The coils of a servo motor's phase are joined in series at the rear of the stator. This part connects the end of one coil to the start of the next in its phase. Heights are from the core's rear face, angles about the motor axis.

- First lead: radius 46.7 mm at −13.0°. Second lead: radius 60.8 mm at −83.8°. Both are 1.8 mm copper wire, upright, ending at 19 mm.
- Joint: a crimp sleeve 3.5 mm long at the top of each lead, holding two wires 1.9 mm apart. It pierces their enamel, so the ends are not stripped.
- End turns reach 10.8 mm. Resin covers everything to 19.4 mm.
- Nine of these sit in one motor, each turned 30° from the last, and must not touch.
- Current: 17 A rms continuous, 65 A crest briefly.
- 27,000 a year.

The crimp takes two 1.8 mm wires, so the link is the same enamelled copper wire as the coils. At 17 A it carries 6.7 A/mm², like the winding, and a wire bender makes it in one pass.

Both ends are upright legs, one just outside the inner lead and the other just inside the outer lead, 1.9 mm away. They end at 19 mm, level with the leads, so each crimp closes over a parallel pair.

Between the legs the wire runs at 12.7 mm, which leaves 0.9 mm above the end turns and stays below the crimps.

Its path is a bow of 45 mm radius that moves steadily outward. Links turned by 30° therefore nest in the same plane, at least 1.7 mm apart, and never cross. All nine fit under the resin in one layer.

CAD program (build123d, mm):

```python
"""Phase link."""

from math import atan2, cos, degrees, hypot, radians, sin, tan
from build123d import *

TEETH, SHEETS, SHEET_T = 12, 290, 0.35
STACK_L = SHEETS * SHEET_T
ENAMELLED_D = 1.88
WIRE_PITCH = 1.95
TURN_R = 3.5
LEAD_R = 2.5
LAYER_TURNS, TOP_LAYER_TURNS = 10, 6
FIRST_TURN = (55.25, 6.6, 6)  # along the tooth, beside it, over the stack
START_X, START_Z, LINK_Z, LEAD_TOP = 60.4, 5, 12.7, 19
LINK_APEX, LINK_BOW_R = 58, 45
SPLICE_PITCH = ENAMELLED_D + 0.02
PITCH_ANGLE = 360 / TEETH


def polar(radius, angle):
    return radius * cos(radians(angle)), radius * sin(radians(angle))


def bends_of(corners, radii):
    """For each inner corner of a wire: where its bend starts, its middle, and where it ends."""
    points = [Vector(corner) for corner in corners]
    for before, corner, after, radius in zip(points, points[1:], points[2:], radii):
        way_in, way_out = (corner - before).normalized(), (after - corner).normalized()
        half = radians(way_in.get_angle(way_out)) / 2
        yield (corner - way_in * radius * tan(half), corner + (way_out - way_in).normalized() * radius * (1 / cos(half) - 1),
               corner + way_out * radius * tan(half))


def bent_wire(corners, radii, diameter=ENAMELLED_D):
    """Winding wire, drawn over its enamel."""
    with BuildPart(mode=Mode.PRIVATE) as wire:
        with BuildLine() as path:
            here = corners[0]
            for start, middle, end in bends_of(corners, radii):
                Line(here, start)
                ThreePointArc(start, middle, end)
                here = end
            Line(here, corners[-1])
        with BuildSketch(Plane(corners[0], z_dir=Vector(corners[1]) - Vector(corners[0]))):
            Circle(diameter / 2)
        sweep(path=path.wire())
    return wire.part


def coil_path():
    """Corners and bend radii of one coil; z = 0 is the stack's rear end. The layers step on at alternate ends."""
    x = lambda turn: FIRST_TURN[0] - turn * WIRE_PITCH
    y = lambda layer: FIRST_TURN[1] + layer * WIRE_PITCH
    end = lambda layer: FIRST_TURN[2] + layer * WIRE_PITCH
    inward, outward = range(LAYER_TURNS), range(LAYER_TURNS - 1, -1, -1)
    down = [(k, 0) for k in inward] + [(k, 1) for k in outward] + [(k, 2) for k in range(1, TOP_LAYER_TURNS)]
    up = [(k, 0) for k in inward] + [(k, 1) for k in outward[1:]] + [(k, 2) for k in range(TOP_LAYER_TURNS)]
    corners = [(START_X, y(0), LEAD_TOP), (START_X, y(0), START_Z), (x(0), y(0), START_Z)]
    for n, ((turn_down, layer_down), (turn_up, layer_up)) in enumerate(zip(down, up)):
        front = -STACK_L - end(layer_up)
        corners += [(x(turn_down), y(layer_down), front), (x(turn_up), -y(layer_up), front)]
        for turn, layer in down[n + 1:n + 2]:
            corners += [(x(turn_up), -y(layer_up), end(layer)), (x(turn), y(layer), end(layer))]
    corners.append((*corners[-1][:2], LEAD_TOP))
    return corners, [LEAD_R, LEAD_R] + [TURN_R] * (len(corners) - 4)


def lead_places():
    """Radius and angle of a coil's start and of its finish."""
    corners = coil_path()[0]
    return [(hypot(x, y), degrees(atan2(y, x))) for x, y, _ in (corners[0], corners[-1])]


def link_path():
    """From the finish of one coil to the start of the third coil on, which belongs to the same phase."""
    (start_r, start_angle), (finish_r, finish_angle) = lead_places()
    start_angle -= 3 * PITCH_ANGLE
    a, b = polar(finish_r + SPLICE_PITCH, finish_angle), polar(start_r - SPLICE_PITCH, start_angle)
    apex = polar(LINK_APEX, (start_angle + finish_angle) / 2)
    return [(*a, LEAD_TOP), (*a, LINK_Z), (*apex, LINK_Z), (*b, LINK_Z), (*b, LEAD_TOP)], [LEAD_R, LINK_BOW_R, LEAD_R]


with BuildPart() as link:
    add(bent_wire(*link_path()))

result = link.part
```
